- A pale green mark that shows through the left front shoulder of a toy drone's body.
- The shoulder is 1.1 mm thick. Its outer face is the plane z = 46.8 − 0.11(x − 24.7) + 0.16(y + 34), in mm; x points left, the nose is at −y.
- Two slots go through it vertically. One is a hook with corners (27.7, −37.9), (26.8, −37.9), (25.5, −45.1), (22.2, −46.1), (22.2, −47.3) and (27.1, −46.9). The other is a bar with corners (21.9, −50), (26.9, −49.5), (26.9, −48.2) and (21.9, −48.7).
- Inside, a web of the body begins at x 27.8. On the hook's other side stands a rib, whose near face runs from (26.6, −35.2) to (25.3, −40.2).
- No load beyond a fingertip; it must not fall out or be pushed in.
- Needed: 60,000 a year.

Two separate strokes would be fiddly to place, so I join them by a base behind the wall. One piece then fills both slots, and the base reaches past them nearly all round, so the mark can't come out through them. Only along the last 1.8 mm of the hook's outer side, at its rear end, does the slot reach past the base, by up to 0.1 mm, which leaves a hairline open to the inside. It goes in from inside and is glued there.

The base is 1.2 mm thick and lies flat against the inside of the shoulder. Its edge stops at x 27.6, clear of the web, and passes the rib on the other side by 0.3 mm. The strokes follow the slots with 0.1 mm of air on each side and stand 0.4 mm proud, so their edges catch the light.

Polycarbonate, moulded in its colour, needs no paint that could rub off. Base and strokes are cut parallel to the slanted shoulder, while their sides stay vertical like the slots.

CAD program (build123d, mm):

```python
"""Chevron left."""

import math
from build123d import *

WALL = 1.1
SEAM_Z = 35.7
SEAT_Z = 50.5
SCOOP = Plane((24.7, -34, 46.8), x_dir=(1, 0, -0.11), z_dir=(0.11, -0.16, 1))
CHEVRON = [[(27.6, -38), (26.9, -38), (25.6, -45.2), (22.3, -46.2), (22.3, -47.2), (27, -46.8)], [(22, -49.9), (26.8, -49.4), (26.8, -48.3), (22, -48.8)]]
CHEVRON_BASE = [(21.2, -50.4), (27.3, -49.9), (27.4, -38), (26.4, -38), (25.2, -43.5), (21.2, -45)]


def slope(angle):
    return math.tan(math.radians(angle))


def sketch(corners, z=0, inset=0, plane=Plane.XY):
    """The face of an outline at height z, with its sides moved in by inset."""
    points = [Vector(*c[:2]) for c in corners]
    sense = math.copysign(1, sum(a.cross(b).Z for a, b in zip(points, points[1:] + points[:1])))
    bends = []
    for k, (point, corner) in enumerate(zip(points, corners)):
        come, go = (point - points[k - 1]).normalized(), (points[(k + 1) % len(points)] - point).normalized()
        turn = math.atan2(come.cross(go).Z, come.dot(go))
        inward = Vector(0, 0, sense).cross(come + go).normalized()
        point += inward * (inset / math.cos(turn / 2))
        convex = math.copysign(1, turn * sense)
        r = max(corner[2] - convex * inset, 0.15) if corner[2:] and corner[2] else 0
        reach, rise = r * math.tan(abs(turn) / 2), r / math.cos(turn / 2) - r
        bends.append((point - come * reach, point + inward * convex * rise, point + go * reach))
    edges = []
    for (start, middle, end), following in zip(bends, bends[1:] + bends[:1]):
        if start != end:
            edges.append(Edge.make_three_point_arc(start, middle, end))
        edges.append(Edge.make_line(end, following[0]))
    return Face(Wire(edges)).moved(plane.offset(z).location)


def pad(corners, z0, z1, draft=0, inset=0, at=None, plane=Plane.XY, mode=Mode.ADD, both=False):
    """Extrudes an outline from z0 to z1, narrowing that way by the draft. It is true to size at z0, or at `at`; both adds its mirror image."""
    way = math.copysign(slope(draft), draft * (z1 - z0))
    start, end = (sketch(corners, z, inset + (z - (z0 if at is None else at)) * way, plane) for z in (z0, z1))
    solid = loft([start, end], ruled=True, mode=Mode.PRIVATE) if draft else extrude(start, z1 - z0, dir=plane.z_dir, mode=Mode.PRIVATE)
    add([solid, solid.mirror(Plane.YZ)] if both else solid, mode=mode)


with BuildPart() as strokes:
    for stroke in CHEVRON:
        pad(stroke, SEAM_Z, SEAT_Z)
    split(bisect_by=SCOOP.offset(0.4), keep=Keep.BOTTOM)
    split(bisect_by=SCOOP.offset(-1.5 * WALL))
with BuildPart() as chevron:
    pad(CHEVRON_BASE, SEAM_Z, SEAT_Z, inset=-0.2)
    split(bisect_by=SCOOP.offset(-WALL), keep=Keep.BOTTOM)
    split(bisect_by=SCOOP.offset(-2 * WALL - 0.1))
    add(strokes.part)

result = chevron.part
```
